The cuff that holds a pilot's shin slides off forwards, along two 12 mm steel rods, and this part ties those rods to the leg's frame. Measure from the frame's inner face at the forward of two M6 screw holes; the second hole is 23 mm to the rear. The rods point forwards, 12 mm above and below the screws, 17 mm inward from the frame. The shin's middle lies 84 mm inward, and pushes forward with 690 N for long spells and 2 kN for moments. A 38 mm calf strap also ends here: it lies 8 mm inward from the frame, 34 mm to the rear, under three M4 screws 13 mm apart, and pulls up to 1 kN. The part comes out through a window in a cover, 44 mm high, from 10 mm ahead of the first screw to 45 mm behind it. Two are needed a year.

The push acts 84 mm out from the frame, so it tries to peel the part off more than to shear it. At 2 kN that is 168 N m, and a foot as short as the rods' upright would load its screws heavily.

I mill an L from 7075. An upright, 18 mm thick and 27 mm tall, holds the rods in fitted bores. Its foot runs on to 42 mm behind the first screw. The part then tips about its front edge, 9 mm ahead of that screw, and the rear screw works 32 mm from the edge, at about 4.9 kN. The foot is 8 mm thick and 42 mm high; where it leaves the upright it bends to 4,900 × 14 / 448 = 153 MPa, well within 7075.

The 8 mm also brings the foot's inner face level with the strap, so the strap's three M4 threads go straight into it. The M6 threads are cut in the part, and the screws come from the frame's outer side.

The part in FreeCAD (millimetres):

```python
"""Shin cuff bracket."""

import math
import FreeCAD as App
import Part
from FreeCAD import Vector

KNEE_FACE = 200
LINK_T = 12
PITCH = {6: 1.0}
LEAD_IN = 0.4


def bore(d, z0, z1, spots=((0, 0),)):
    return [Part.makeCylinder(d / 2, abs(z1 - z0), Vector(x, y, min(z0, z1))) for x, y in spots]


def seat(d, mouth, floor, spots):
    """A fitted bore along Y with its lead-in."""
    way = Vector(0, math.copysign(1, floor - mouth), 0)
    tools = []
    for x, z in spots:
        at = Vector(x, mouth, z)
        tools.append(Part.makeCylinder(d / 2, abs(floor - mouth), at, way))
        tools.append(Part.makeCone(d / 2 + LEAD_IN, d / 2, LEAD_IN, at, way))
    return tools


def tapped(d, mouth, floor, spots=((0, 0),)):
    """A blind thread with its deeper core hole."""
    end = floor + math.copysign(2 * PITCH[d], floor - mouth)
    return bore(d, mouth, floor, spots) + bore(d - PITCH[d], floor, end, spots)


def rounded(x, y, radius, z0, z1):
    """A block with round upright edges."""
    block = Part.makeBox(x[1] - x[0], y[1] - y[0], z1 - z0, Vector(x[0], y[0], z0))
    upright = [e for e in block.Edges if e.BoundBox.ZLength > (z1 - z0) / 2]
    return block.makeFillet(radius, upright)


SHIN_BRACKET_AT, SHIN_BRACKET_H, SHIN_BRACKET_FOOT, SHIN_BRACKET_L = (126, -20), 42, (-29, 22), 27

CLAMP_HOLES = {38: (0, 13, -13)}  # by the strap's width
STRAP_END = 20
CUFF_X = 104
SHIN_ROD_X = 67
SHIN_ROD_D = 12
SHIN_RODS = (12, -12)
CALF_STRAP = {"end": (75, -6), "width": 38}  # its last straight runs along -Y to its end
SHIN_BRACKET_SCREWS = [(SHIN_BRACKET_AT[0], y) for y in (SHIN_BRACKET_AT[1], 3)]
SHIN_BRACKET_T, SHIN_FLANGE_T = 2 * (SHIN_BRACKET_AT[1] - SHIN_BRACKET_FOOT[0]), 8


def make_shin_cuff_bracket():
    """An upright for the cuff's two rods, on a foot that also takes the calf strap.
    From the forward screw at the frame's inner face, X runs down the leg, Y to the rear and Z outward, so the part lies below Z = 0."""
    y, half = SHIN_BRACKET_AT[1], SHIN_BRACKET_H / 2
    strap = CALF_STRAP["end"][1] + STRAP_END
    foot = rounded((-half, half), [edge - y for edge in SHIN_BRACKET_FOOT], 2, -SHIN_FLANGE_T, 0)
    upright = rounded((-half, half), (-SHIN_BRACKET_T / 2, SHIN_BRACKET_T / 2), 2, -SHIN_BRACKET_L, 0)
    piece = foot.fuse(upright).removeSplitter()

    tools = seat(SHIN_ROD_D, SHIN_BRACKET_T / 2, -SHIN_BRACKET_T / 2, [(k, CUFF_X + SHIN_ROD_X - KNEE_FACE + LINK_T) for k in SHIN_RODS])
    tools += tapped(6, 0, -11, [(0, v - y) for _, v in SHIN_BRACKET_SCREWS])
    tools += bore(4, -SHIN_FLANGE_T, 0, [(k, strap - y) for k in CLAMP_HOLES[CALF_STRAP["width"]]])
    for tool in tools:
        piece = piece.cut(tool)
    return piece.removeSplitter()


result = make_shin_cuff_bracket()
Part.show(result)
```
